The top cover of a warehouse robot, 150 a year, hides the wiring under an aluminium deck plate, 444 x 543 mm, whose ends follow the bumpers in facets turned 10, 30 and 55 degrees; it lies on the plate and reaches down to a rear cowl whose top edge is 53 mm below the plate's top. Measured from the plate's centre, x to the left and y to the tail, these come through it: a stop button's 40 mm head (16, 246), a 27 mm socket (62, 241), a 13 mm aerial (106, 234), four 18 mm fittings (-32, 246; -57, 242; -82, 238; -108, 230), and four 14 mm spacers, 3 mm long (±135, ±170), that carry the load above, on two sheet-metal feet 26 mm wide, past the cover. It also holds a sounder with a 28 mm barrel (99, 135), over a 248 x 126 mm window in the plate (0, 146), and works between 5 and 35 °C.

A shallow shell of this size, 150 times a year, suits thermoforming: ABS sheet over one raised tool, then a trimmed rim and routed openings. That asks for draft and soft edges, so the sides lean in by 3 degrees and the edges have a 6 mm radius.

The cover is 564 x 464 at the rim and 55 high, with a 3 mm wall. Its top lies on the plate, the sides stay about 4 mm clear of the plate's edge, and the rim ends 1 mm above the cowl. Only the top keeps the sheet's 3 mm, or nearly; the sides stretch over the tool and come out thinner, which they can, as they carry nothing.

The load above goes through the spacers, so the shell carries only the sounder. It has to be free to grow, though. Over 30 K, ABS outgrows aluminium by 0.37 mm at the spacers, 217 from the centre. Their holes are 16 for 14 mm spacers, which leaves 1 mm all round. In height, spacers 3 mm long would leave nothing: the shell is 3 mm thick too, so a sheet only 0.1 mm over gauge would be clamped under the feet above, take load and be unable to slide. The spacers' designer is therefore asked to make them 3.5 mm long. That leaves 0.5 mm over the sheet, or 0.2 mm if it comes 10% over gauge, and lifts the load above by 0.5 mm. The openings for the controls are 2 mm larger than what passes through them.

The model, in CadQuery:

```python
"""Deck cover."""

import math
import cadquery as cq

NOSE = 295
FACET_W, FACET_ANGLES = 100, (10, 30, 55)
DECK_LOW, DECK_TOP, DECK_HALF, DECK_INSET = 323, 378, 232, 13
COVER_T = 3  # the spacers are asked for 0.5 longer, so that the feet above don't clamp the sheet
COVER_DRAFT, COVER_R = 3, 6  # the sides lean in and their upper edges and corners are rounded
SOUNDER_AT, SOUNDER_BARREL = (99, 135), (28, 18)  # it sits in the cover, and lifts off with it
CONTROLS = {  # place, hole in the plate, hole in the cover
    "stop": ((16, 246), 22.3, 42),  # IEC 60947-5-1 hole
    "aerial": ((106, 234), 10.2, 15),
    "service": ((62, 241), 22.3, 29),
    "start": ((-32, 246), 16.2, 20),
    "release": ((-57, 242), 16.2, 20),
    "power": ((-82, 238), 16.2, 20),
    "joystick": ((-108, 230), 12.2, 20),
}
RISER_SCREWS, RISER_SPACER_D = (270, 340), 14


def polar(centre, radius, angle):
    return (centre[0] + radius * math.cos(math.radians(angle)), centre[1] + radius * math.sin(math.radians(angle)))


def corners():
    """The corners of the bumpers' outer face, from the tail to the left side."""
    points = [(0, NOSE)]
    for angle in FACET_ANGLES:
        points.append(polar(points[-1], FACET_W, -angle))
    return points


def arc(inset, half):
    """The six rear facets, set in from the bumpers' outer face, from x = half to x = -half."""
    points = []
    for corner, before, after in zip(corners(), (-FACET_ANGLES[0], *FACET_ANGLES), FACET_ANGLES):
        points.append(polar(corner, -inset / math.cos(math.radians(after - before) / 2), 90 - (before + after) / 2))
    x, y = points[-1]
    points.append((half, y - (half - x) * math.tan(math.radians(FACET_ANGLES[-1]))))
    return points[::-1] + [(-x, y) for x, y in points[1:]]


def plan(inset, half):
    """The whole footprint."""
    return arc(inset, half) + [(-x, -y) for x, y in arc(inset, half)]


def deck_body(wall, below=0):
    """The deck's drafted, faceted shape, smaller by wall. z = 0 is the rim."""
    height = DECK_TOP - DECK_LOW - wall
    low, high = (wall + z * math.tan(math.radians(COVER_DRAFT)) for z in (-below, height))
    return (
        cq.Workplane("XY", origin=(0, 0, -below))
        .polyline(plan(DECK_INSET + low, DECK_HALF - low))
        .close()
        .workplane(offset=height + below)
        .polyline(plan(DECK_INSET + high, DECK_HALF - high))
        .close()
        .loft(ruled=True)
        .edges("not <Z")
        .fillet(COVER_R - wall)
    )


cover = deck_body(0).cut(deck_body(COVER_T, below=1))
cover = cover.copyWorkplane(cq.Workplane("XY", origin=(0, 0, DECK_TOP - DECK_LOW)))
for at, _, hole in CONTROLS.values():
    cover = cover.pushPoints([at]).hole(hole)
cover = cover.pushPoints([SOUNDER_AT]).hole(SOUNDER_BARREL[0] + 0.5)
# room for the plastic to grow round the spacers
cover = cover.rarray(*RISER_SCREWS, 2, 2).hole(RISER_SPACER_D + 2)

result = cover
```
